The free end of a vacuum robot's brush roll needs a bearing journal that also keeps hair out.

Datum: roll axis, z = 0 at the end of the roll's tube, z outward.
- ABS tube, 16 mm bore, 20 mm outside; the joint is permanent.
- A rubber sleeve of 24 mm diameter ends flush with the tube, and its end should be covered.
- A fixed acetal block faces the roll at z = 4.25. Its blind bore is 4.2 mm in diameter, with its floor at z = 9.05.
- The hood round the roll leaves a radius of 22 mm.
- About 1,200 rpm, dry. A jam puts about 5 N sideways on this end.
- Hair winds toward the ends of the roll and must be kept from the bore.

Make 300,000 a year.

One nylon moulding does three jobs: spigot, hair guard and journal. Nylon runs dry in acetal, and at 4 mm and 1,200 rpm the rubbing speed is only 0.25 m/s.

The journal is 4 mm in diameter and enters the bore by about 4.3 mm, leaving 0.45 mm before the floor. A 6.5 mm shoulder stops 0.25 mm short of the block, so end play is set close to the axis, where friction has little lever. With 5 N at mid-bore, 2.4 mm from the shoulder, bending is 12 / 6.3 = 2 MPa.

The flange is 27 mm across. It covers the end of the 24 mm sleeve and then slopes down toward the shoulder, so hair has to climb a rim before it reaches the bearing.

The spigot goes 8 mm into the tube, with 0.04 mm of play for glue. It is hollow, with 2 mm walls, to avoid sink marks. The mould parts and is gated at the flange, away from the journal.

The model, in CadQuery:

```python
"""Brush idler plug."""

import math
import cadquery as cq

THIN = 2.0  # inner parts
DRAFT = 1.0
PIN_DRAFT = 0.6
BRUSH_CORE_D = 20


def brush_plug():
    """A flange that keeps hair from the bearings, on a spigot for the core."""
    spigot_r = (BRUSH_CORE_D - 2 * THIN - 0.04) / 2
    return (
        cq.Workplane("XZ")
        .polyline(
            [
                (0, 0),
                (6 - 8 * math.tan(math.radians(DRAFT)), 0),
                (6, -8),
                (spigot_r - 8 * math.tan(math.radians(PIN_DRAFT)), -8),
                (spigot_r, 0),
                (13.5, 0),
                (13.5, 1),
                (6, 2.2),
                (0, 2.2),
            ]
        )
        .close()
        .revolve(360, (0, 0), (0, 1))
    )


boss = cq.Workplane("XY", origin=(0, 0, 2.2)).circle(6.5 / 2).extrude(4 - 2.2)
pin = cq.Workplane("XY", origin=(0, 0, 4)).circle(4 / 2).extrude(8.6 - 4, taper=PIN_DRAFT)
bore = cq.Workplane("XY").circle(3 / 2).extrude(2.4, taper=DRAFT)

result = brush_plug().union(boss).union(pin).cut(bore)
```
